A stepper turns the chuck of a wafer prealigner through a toothed belt. It hangs under the lift's carriage, and this part joins the two.

Datum: the motor's axis at its mounting face; y toward the spindle, z up, mm.

- Motor: 42 mm square, 0.22 kg, below z 0. Pilot 22 x 2 mm, M3 threads 31 mm apart both ways.
- Its pulley: 21 mm over the flanges, z 4.5 to 19.
- Carriage: underside at z 20, with M3 screws from above at x ±21.7, y -16 and 8. They pass through slots, in which the mount slides 3 mm along y to tension the belt. 
- Belt: 1.2 mm thick, z 11.5 to 17.5, running to the spindle at y 62.15. Pitch diameters are 17.2 mm here and 68.8 mm there.
- Cable tie: M3, on the right flank at y -7.85, z 6.
- Lift bushing: its flange stands beside the left leg, from x -25.2 outward, z 14 to 20.

The chuck takes 0.38 N m at most, which is 11 N in the belt. It works in clean air. 300 a year.

The pulley needs room between motor and carriage, so the mount is a channel: a 4 mm floor for the motor and two legs up to the carriage, 20 mm high in all. It is milled from 6061-T6 and anodised. With 11 N of belt force and a 0.22 kg motor, the aluminium is hardly stressed, and its low weight helps a part that is lifted on every cycle.

The legs stand 38 mm apart inside. The motor's screw heads reach 15.5 + 2.75 = 18.25 mm from the centre line, so they just fit between them. Each leg is 5.5 mm thick, which leaves about 1.2 mm of wall beside its M3 threads. 

The belt widens toward the spindle. At y 21, the motor's edge, its outside is 19.9 mm from the centre line and would cut into legs whose inner faces are at 19 mm. The legs therefore end at y 13, where the belt is at 16.3 mm.

The model, in build123d:

```python
"""Motor mount. Hangs the spin motor under the carriage"""

from build123d import *

NEMA17 = 31
SPIN_CASE = (42, 31)
CARRIAGE_Z = 77
SPIN_CENTRES, SPIN_MOTOR_Z, MOUNT_T, MOUNT_W, MOUNT_LEG, MOUNT_LEG_Y = 62.15, 57, 4, 49, 5.5, 13
SPIN_MOTOR = (0, -SPIN_CENTRES)
MOUNT_SCREWS = [(x, y - SPIN_CENTRES) for x in (-21.7, 21.7) for y in (-16, 8)]
MOTOR_PILOT = 22.2
MOUNT_TIE = (-70, 63)
PITCH = {1.6: 0.35, 2: 0.4, 2.5: 0.45, 3: 0.5, 4: 0.7, 6: 1}
CLEAR = {1.6: 1.8, 2: 2.4, 2.5: 2.9, 3: 3.4, 4: 4.5, 6: 6.6}
HEAD_THREAD = (3, 7.5)
UP = (0, 0, 1)
DOWN = (0, 0, -1)
LEFT = (-1, 0, 0)
STANDING = (Align.CENTER, Align.CENTER, Align.MIN)
CUT = Mode.SUBTRACT


def grid(wide, long, centre=(0, 0)):
    return [(centre[0] + a * wide / 2, centre[1] + b * long / 2) for a in (-1, 1) for b in (-1, 1)]


def span(size):
    return -size / 2, size / 2


def about(points, origin):
    return [(a - origin[0], b - origin[1], *rest) for a, b, *rest in points]


def at_z(points, z):
    return [(x, y, z) for x, y in points]


def at_x(points, x):
    return [(x, y, z) for y, z in points]


def facing(points, way):
    """Places whose z points along way."""
    return [Plane(p, z_dir=way).location for p in points]


def outline(plane, corners):
    """A closed sketch through corners (a, b) or (a, b, radius)."""
    with BuildSketch(plane) as sketch:
        Polygon(*[c[:2] for c in corners], align=None)
        for a, b, *radius in corners:
            if radius:
                fillet(sketch.vertices().sort_by_distance((a, b, 0))[0], radius[0])
    return sketch.sketch


def slab(plane, corners, start, end, mode=Mode.ADD):
    extrude(outline(plane.offset(start), corners), end - start, dir=plane.z_dir, mode=mode)


def block(xs, ys, zs, r=0, mode=Mode.ADD):
    """A box between limits; r rounds its upright edges."""
    slab(Plane.XY, oblong(xs, ys, r), *zs, mode)


def oblong(across, along, r=0):
    return [(across[i], along[k], r)[: 3 if r else 2] for i, k in ((0, 0), (1, 0), (1, 1), (0, 1))]


def disc(d, start, end, at=(0, 0), mode=Mode.ADD):
    with Locations((*at, start)):
        Cylinder(d / 2, end - start, align=STANDING, mode=mode)


def drill(points, way, d, depth):
    with Locations(*facing(points, way)):
        Cylinder(d / 2, depth, align=STANDING, mode=CUT)


def tap(points, way, m, depth):
    """A blind thread; the tap drill runs two pitches further."""
    drill(points, way, m, depth)
    drill(points, way, m - PITCH[m], depth + 2 * PITCH[m])


high, half = CARRIAGE_Z - SPIN_MOTOR_Z, MOUNT_W / 2
with BuildPart() as mount:
    block((-half, half), span(SPIN_CASE[0]), (0, high))
    block((MOUNT_LEG - half, half - MOUNT_LEG), span(SPIN_CASE[0]), (MOUNT_T, high), mode=CUT)
    block((-half, half), (MOUNT_LEG_Y, SPIN_CASE[0] / 2), (MOUNT_T, high), mode=CUT)  # the legs end where the widening belt still clears them
    drill(at_x(about([MOUNT_TIE], (SPIN_MOTOR[1], SPIN_MOTOR_Z)), half), LEFT, 3, MOUNT_LEG)
    disc(MOTOR_PILOT, 0, MOUNT_T, mode=CUT)
    drill(at_z(grid(NEMA17, NEMA17), 0), UP, CLEAR[3], MOUNT_T)
    tap(at_z(about(MOUNT_SCREWS, SPIN_MOTOR), high), DOWN, *HEAD_THREAD)

result = mount.part
```
